We need a panel on the right side of a competition robot to carry its electrics and steady the rear of the intake rail. Positions are (y, z) in mm: y to the rear from the front axle, z up from the floor.

It lies against the outer face of a side plate, whose top edge is at z 128, and of the rail, z 231 to 281. It shares M5 screws with the side plate at (179.6, 115) and (255.8, 115), and 4.8 mm rivets at (154, 115) and (150, 256). The rail has an M5 thread at (331, 243). A screw head 8.5 across stands on the side plate at (272, 115).

Inside go four motor controllers, 30 wide, at y 205, 243, 281 and 319, with M4 screws at z 159 and 217. Outside go a radio, M4 at (268, 290) and (352, 290); a lamp, (192, 300) and (232, 300); and an air manifold, (262, 190) and (338, 190).

These units weigh 0.7 kg; allow 70 N for knocks. Stay below z 345. One a year.

The panel must hold units on both faces, and that decides how they are fixed. Neighbouring controllers are only 8 mm apart, so a nut on the manifold screw at y 262 couldn't be held with a spanner behind the panel. Every unit therefore screws into an M4 thread in the panel itself.

I use 6 mm 6061 plate, laser-cut, with the threads machined afterwards. An M4 x 10 screw through a 6 mm foot gets 4 mm of thread, nearly six turns, which is ample for 70 N shared by many screws.

The panel runs from z 103 to 330, so it overlaps the side plate by 25 mm and takes in both rivets and both shared screws. Behind y 266 its lower edge steps up to z 130 and then slopes to 150. That clears the screw head at (272, 115) by 1.7 mm. The M5 hole at (331, 243) ties in the rail. Corners are rounded to 6 mm.

CAD program (CadQuery, mm):

```python
"""Right upright, drawn flat: x here is the brief's y, y is its z, and the thickness runs outward from z = 0."""

from math import cos, radians, sin
import cadquery as cq


def polar(radius, angle, about=(0, 0)):
    return (about[0] + radius * cos(radians(angle)), about[1] + radius * sin(radians(angle)))


PLATE = 6
CLEAR = {3: 3.4, 4: 4.5, 5: 5.5, 6: 6.6}
RIVET_HOLE = 4.9
ROW_START = 78
ROW_PITCH = 25.4
ROW_HOLES = 17
TOP_ROW = 115
ROW = [ROW_START + k * ROW_PITCH for k in range(ROW_HOLES)]
SHORT_STANDOFFS = [(ROW[4], TOP_ROW), (ROW[7], TOP_ROW)]  # the M5 screws shared with the side plate
UPRIGHT_RIVETS = [(154, TOP_ROW), (150, 256)]
UPRIGHT_OUTLINE = [(138, 103), (266, 103), (266, 130), (367, 150), (367, 300), (337, 330), (138, 330)]
UPRIGHT_SCREW = (331, 243)
DRIVER_YS, DRIVER_Z, DRIVER_SCREWS = (205, 243, 281, 319), 188, 58
RADIO, RADIO_SCREWS, LAMP, LAMP_SCREWS = (310, 290), 84, (212, 300), 40
MANIFOLD, MANIFOLD_SCREWS = (300, 190), 76  # outside the right wall


def pair(centre, spacing, angle=0):
    return [polar(way * spacing / 2, angle, centre) for way in (-1, 1)]


fittings = pair(RADIO, RADIO_SCREWS) + pair(LAMP, LAMP_SCREWS) + pair(MANIFOLD, MANIFOLD_SCREWS)

panel = (
    cq.Workplane("XY")
    .polyline(UPRIGHT_OUTLINE)
    .close()
    .extrude(PLATE)
    .edges("|Z")
    .fillet(6)
    .faces(">Z")
    .workplane(origin=(0, 0, PLATE))
    .pushPoints([*SHORT_STANDOFFS, UPRIGHT_SCREW])
    .hole(CLEAR[5])
    .pushPoints(UPRIGHT_RIVETS)
    .hole(RIVET_HOLE)
    .pushPoints(fittings + [p for y in DRIVER_YS for p in pair((y, DRIVER_Z), DRIVER_SCREWS, 90)])
    .hole(4)
)

result = panel
```
